Staff push a stopped 175 kg robot by hand, so it needs a handle on its rear console. The console's surface slopes by 30 degrees; take it as the base plane, with the middle between the two fixings as datum.

The fixings are M8 screws that come up from below at 136 mm to the left and right. They stand 16 mm out of the surface, each through a steel sleeve of 16 mm diameter that ends flush with it.

A screen housing 218 mm wide and 31 mm high lies on the surface between the fixings and passes under the handle. Fingers need at least 35 mm above it. Nothing may stand more than 105 mm off the surface.

The push is 200 N, by one or two hands, sometimes gloved and wet. Cleaning agents get on it. 1,500 a year.

The screen housing shapes the handle: it must straddle 218 mm and leave room for fingers. A hoop 296 mm wide and 92 high does so. Its opening is 248 mm wide, with 15 mm beside the housing at each leg and 92 − 24 − 31 = 37 mm above it.

The grip sets the section, 24 × 22 mm with edges rounded by 6. Strength is no issue: one hand close to a leg puts up to the whole 200 N on it, and on about 80 mm that is 16 N m, near 10 MPa.

A bent tube would need threaded plugs welded in. A gravity die casting in A356 has solid legs to tap, and its permanent mould suits 1,500 a year. The mould parts along the hoop's middle plane, with 3 degrees of draft on both sides.

The feet are faced square and tapped M8, 19 mm deep for the 16 mm of screw. They cover the 16 mm sleeves, so the screws clamp metal on metal and don't crush the console. Powder coating gives a dry grip and keeps off cleaning agents.

The part in FreeCAD (millimetres):

```python
"""Handle."""

import math
import FreeCAD as App
import Part
from FreeCAD import Vector

SIDES = (-1, 1)
HANDLE_HALF = 148
HANDLE_H = 92
HANDLE_BAR = 24
HANDLE_DEPTH = 22
HANDLE_R = 20
HANDLE_THREAD = 19


def outline(y, inset=0):
    """The hoop's outline at y, its edges moved in by inset."""
    def arc(x, z, radius, side):
        """The three points of a corner's arc about (x, z), from its leg to its bar."""
        slant = radius * math.sqrt(0.5)
        return [Vector(side * (x + radius), y, z),
                Vector(side * (x + slant), y, z + slant),
                Vector(side * x, y, z + radius)]

    inner = HANDLE_HALF - HANDLE_BAR
    outer_corner = (HANDLE_HALF - HANDLE_R, HANDLE_H - HANDLE_R, HANDLE_R - inset)
    inner_corner = (inner - 8, HANDLE_H - HANDLE_BAR - 8, 8 + inset)
    arcs = [arc(*outer_corner, 1), arc(*outer_corner, -1)[::-1],
            arc(*inner_corner, -1), arc(*inner_corner, 1)[::-1]]
    right_foot = [Vector(inner + inset, y, 0), Vector(HANDLE_HALF - inset, y, 0)]
    left_foot = [Vector(-HANDLE_HALF + inset, y, 0), Vector(-inner - inset, y, 0)]

    def line(a, b):
        return Part.LineSegment(a, b).toShape()

    return Part.Wire([
        line(right_foot[1], arcs[0][0]),
        Part.Arc(*arcs[0]).toShape(),
        line(arcs[0][2], arcs[1][0]),
        Part.Arc(*arcs[1]).toShape(),
        line(arcs[1][2], left_foot[0]),
        line(left_foot[0], left_foot[1]),
        line(left_foot[1], arcs[2][0]),
        Part.Arc(*arcs[2]).toShape(),
        line(arcs[2][2], arcs[3][0]),
        Part.Arc(*arcs[3]).toShape(),
        line(arcs[3][2], right_foot[0]),
        line(right_foot[0], right_foot[1]),
    ])


HANDLE_FEET = [(side * (HANDLE_HALF - HANDLE_BAR / 2), 0) for side in SIDES]


def handle_hoop():
    """A cast hoop, parted in its middle plane."""
    half = HANDLE_DEPTH / 2
    inset = half * math.tan(math.radians(3))
    hoop = Part.makeLoft([outline(-half, inset), outline(0), outline(half, inset)], True, True)
    # the long edges of the front and back, without those across the feet
    rims = [e for e in hoop.Edges
            if abs(abs(e.CenterOfMass.y) - half) < 1e-4 and e.CenterOfMass.z > 1e-4]
    return hoop.makeFillet(6, rims)


handle = handle_hoop()
for x, y in HANDLE_FEET:
    handle = handle.cut(Part.makeCylinder(8 / 2, HANDLE_THREAD, Vector(x, y, 0)))
    handle = handle.cut(Part.makeCylinder(6.8 / 2, HANDLE_THREAD + 4, Vector(x, y, 0)))

result = handle
Part.show(result)
```
